Mounted on a motor's output shaft, this hub drives a slotted plate with 55 N m at peak, without play, and must come off with hand keys. From the shaft's shoulder, the 18 mm h7 shaft runs 29 mm, with a 5.98 mm wide key from 2 to 27 mm whose top is 11.5 mm from the axis; a steel ring of 43 mm lies from 4.5 to 15.5 mm, its greased 1:10 bore growing from 26.65 to 27.75 mm, and four M4 screws on a 36 mm circle, at 45° to the key, draw it toward the plate with 12.5 kN; the plate fills 31 to 41 mm and has two opposite 8 mm slots between diameters of 22 and 48 mm, at 90° to the key. The air is dusty and oily, and 3,000 hubs are needed a year.

Two tangs turn the torque into a couple. Each carries 55 / (2 × 0.0175) = 1,570 N at peak; 5.5 mm above the root radii, that bends an 8 x 11 mm section to about 74 MPa. 7075-T6 takes this with a wide margin.

The blank is turned with a full rim, which is then milled away to leave the tangs. Their 2 mm root radii end 1 mm short of the plate.

The nose tapers 1:10 to suit the ring, and two crossed cuts of 1.5 mm part it into four fingers. The cuts stop 0.5 mm before the flange. The ring presses them with 12.5 / (0.05 + 0.1) = 83 kN, which holds about 82 N m on a dry shaft at a friction of 0.11. A broached 5.98 mm keyway backs the grip without play.

The screw heads sink into the 10 mm flange. Two M4 threads between them take forcing screws, because so slender a taper doesn't release by itself.

CAD program (build123d, mm):

```python
"""Drive hub. A keyed hub with its tangs on Y; the clamp ring closes the four fingers of its taper nose on the shaft.
Two of its screws, moved to the forcing threads, push the ring off again.
Z = 0 is the flange's face toward the ring, 18 mm from the shaft's shoulder; Z points to the plate, and the key lies on -X.
X_SHOULDER and X_HUB are places along the shaft, from the motor's mounting face."""

from math import cos, hypot, radians, sin
from build123d import *

LEAD_IN = 0.5
CLEAR = {3: 3.4, 4: 4.5, 5: 5.5, 6: 6.6}
OUT_D = 18
OUT_KEY = (6, 6, 25)
OUT_KEY_ROOF = 11.8
OUT_KEYWAY_W = OUT_KEY[0] - 0.02        # P9 in shaft and hub
X_SHOULDER = 11
M4_SINK_D, M4_SINK = 8, 4.4
HUB_D = 46
HUB_T = 10
TANG_W = 8
TANG_H = 12
TANG_BORE = 24
TANG_ROOT_R = 2                         # along both flanks
X_HUB = 29
NOSE_D, NOSE_TAPER, NOSE_SLIT, NOSE_ROOT = 28, 1 / 10, 1.5, 0.5
NOSE_L = X_HUB - X_SHOULDER
HUB_CIRCLE = 36
HUB_SCREWS = 4
FORCING_THREADS = 2                     # M4, between the screws


def polar(radius, angle):
    return radius * cos(radians(angle)), radius * sin(radians(angle))


def ring_of(diameter, count, start=0):
    return [polar(diameter / 2, start + 360 * k / count) for k in range(count)]


def chamfered(outline):
    """A turned outline with its chamfers cut: (diameter, z) only."""
    points = []
    for k, (d, z, *edge) in enumerate(outline):
        if not edge:
            points.append((d, z))
            continue
        for other in (outline[k - 1], outline[(k + 1) % len(outline)]):
            share = edge[0] / hypot((other[0] - d) / 2, other[1] - z)
            points.append((d + (other[0] - d) * share, z + (other[1] - z) * share))
    return points


def half_section(outline):
    with BuildSketch(Plane.XZ) as section:
        with BuildLine():
            Polyline([(d / 2, z) for d, z in chamfered(outline)], close=True)
        make_face()
    return section.sketch


def rounded(corners, z=0):
    """A face through corners (x, y) or (x, y, radius)."""
    with BuildSketch(Plane.XY.offset(z)) as face:
        with BuildLine():
            Polyline([c[:2] for c in corners], close=True)
        make_face()
        for radius in sorted({c[2] for c in corners if len(c) > 2}):
            spots = [Vector(*c[:2]) for c in corners if c[2:] == (radius,)]
            fillet([v for v in face.vertices() if any((Vector(v) - s).length < 1e-6 for s in spots)], radius)
    return face.sketch


def discs(points, diameter, z):
    with BuildSketch(Plane.XY.offset(z)) as sketch:
        with Locations(*points):
            Circle(diameter / 2)
    return sketch.sketch


HUB_HOLES = ring_of(HUB_CIRCLE, HUB_SCREWS, 45)
FORCING_HOLES = ring_of(HUB_CIRCLE, FORCING_THREADS)


def nose_d(z):
    return NOSE_D + NOSE_TAPER * z


HUB_OUTSIDE = [(nose_d(-NOSE_L), -NOSE_L, 0.3), (NOSE_D, 0), (HUB_D, 0, LEAD_IN), (HUB_D, HUB_T + TANG_H, LEAD_IN)]
HUB_INSIDE = [(TANG_BORE, HUB_T + TANG_H, LEAD_IN), (TANG_BORE, HUB_T), (OUT_D, HUB_T, LEAD_IN), (OUT_D, -NOSE_L, LEAD_IN)]

with BuildPart() as hub:
    revolve(half_section(HUB_OUTSIDE + HUB_INSIDE))
    # The two tangs pass the torque on as a couple; the second stands opposite the first, on the hub's far side
    with BuildSketch(Plane.XZ):
        add(rounded([(TANG_W / 2, HUB_T, TANG_ROOT_R), (HUB_D, HUB_T), (HUB_D, HUB_T + TANG_H), (TANG_W / 2, HUB_T + TANG_H)]))
        mirror(about=Plane.YZ)
    extrude(amount=HUB_D, both=True, mode=Mode.SUBTRACT)
    with Locations((0, 0, -NOSE_L)):
        Box(OUT_KEY_ROOF, OUT_KEYWAY_W, NOSE_L + HUB_T, align=(Align.MAX, Align.CENTER, Align.MIN), mode=Mode.SUBTRACT)
        for slit in ((NOSE_SLIT, HUB_D), (HUB_D, NOSE_SLIT)):
            Box(*slit, NOSE_L - NOSE_ROOT, align=(Align.CENTER, Align.CENTER, Align.MIN), mode=Mode.SUBTRACT)
    with Locations(*[(x, y, HUB_T) for x, y in HUB_HOLES]):
        CounterBoreHole(CLEAR[4] / 2, M4_SINK_D / 2, M4_SINK, HUB_T)
    extrude(discs(FORCING_HOLES, 4, 0), HUB_T, mode=Mode.SUBTRACT)

result = hub.part
```
